- Lower half of the housing round an air-cooled laser source; it protects the cooling fins and lets the warm air out below.
- Datum: the middle of the chassis feet's underside; z up, y toward the fans.
- Chassis: 118 wide, 300 long with its end plates. M4 threads in its feet at x ±54.4, y ±130; M3 threads in its sides at y ±137, z 41.5.
- Upper housing half: 122 wide, 300 long, sides ending at z 49.2.
- The source stands on a shelf, clamped through this part. The shelf's air window is 88 x 44 with 8 mm corners, its middle at y −110.
- 60 m³/h of air, some 8 K over the room.
- About 9 kg rests on it. Visible, handled. 300 a year.

The part is a skin that is also clamped under the chassis feet. The weight only squeezes it, so sheet is enough. At 300 a year, 2 mm 5052 is laser cut and folded into a channel without any tool of its own. The inside bend radius is 2 mm, one thickness, which this alloy takes without cracking.

Folded to 122 mm outside, it closes on the 118 mm chassis and lines up with the upper half. Its sides stop 0.4 mm under that half, so the two never fight over height and the paint has room.

The floor repeats the shelf's window, 88 x 44. At 60 m³/h the air passes it at about 4.4 m/s, so it throttles little. Four 4.5 mm holes let the chassis screws through the floor, and 3.4 mm holes take the side screws. The floor holes end only 0.35 mm short of the bends, where folding would pull them oval. So the laser just marks their centres, and they are drilled after folding, before the paint. Powder paint covers it inside and out.

The model, in OpenSCAD:

```openscad
// Lower shell. z = 0 is the underside of its floor, 2 below the chassis feet's underside.

$fn = 96;
eps = 0.01;

SIDES = [-1, 1];
CLEAR = [[3, 3.4], [4, 4.5], [5, 5.5], [6, 6.6]];

function grid(dx, dy) = [for (i = SIDES, j = SIDES) [i * dx / 2, j * dy / 2]];

SOURCE_W = 122;
SOURCE_L = 300;
SEAM_Z = 51;
SEAM_GAP = 0.4;
SHELL_T = 2;
SINK_WALL = 8;
// the window in the floor: the fans' air leaves here, at the fins' far end
DUCT_Y = -110;
DUCT_L = 44;
DUCT_W = 88;
DUCT_R = 8;
SINK_W = SOURCE_W - 2 * SHELL_T;
LEG_X = (SINK_W - SINK_WALL) / 2 - 0.6; // the chassis feet are set in by 0.6 for the shell's bends
SHELL_SCREW_YS = [for (s = SIDES) s * (SOURCE_L / 2 - 13)];
SHELL_SCREW_OFF = 7.5;
SOURCE_HOLES = grid(2 * LEG_X, 260);

// A rectangle standing on y = 0, its two lower corners rounded.
module bend_profile(width, height, r) {
    hull() {
        for (s = SIDES)
            translate([s * (width / 2 - r), r])
                circle(r);
        translate([-width / 2, r])
            square([width, height - r]);
    }
}

// A sheet whose two legs are folded up.
module folded(width, leg, t) {
    rotate([90, 0, 0])
        linear_extrude(SOURCE_L, center = true)
            difference() {
                bend_profile(width, leg, 2 * t);
                translate([0, t])
                    bend_profile(width - 2 * t, leg - t + eps, t);
            }
}

module duct() {
    translate([0, DUCT_Y, -eps])
        linear_extrude(SHELL_T + 2 * eps)
            offset(r = DUCT_R)
                square([DUCT_W - 2 * DUCT_R, DUCT_L - 2 * DUCT_R], center = true);
}

// A channel of sheet, open upward, with its screw holes under the seam.
module shell(leg) {
    difference() {
        folded(SOURCE_W, leg - SEAM_GAP / 2, SHELL_T);
        for (y = SHELL_SCREW_YS)
            translate([0, y, leg - SHELL_SCREW_OFF])
                rotate([0, 90, 0])
                    cylinder(d = lookup(3, CLEAR), h = SOURCE_W + 2 * eps, center = true);
    }
}

module source_holes() {
    for (p = SOURCE_HOLES)
        translate([p[0], p[1], -eps])
            cylinder(d = lookup(4, CLEAR), h = SHELL_T + 2 * eps);
}

module lower() {
    difference() {
        shell(SEAM_Z);
        source_holes();
        duct();
    }
}

lower();
```
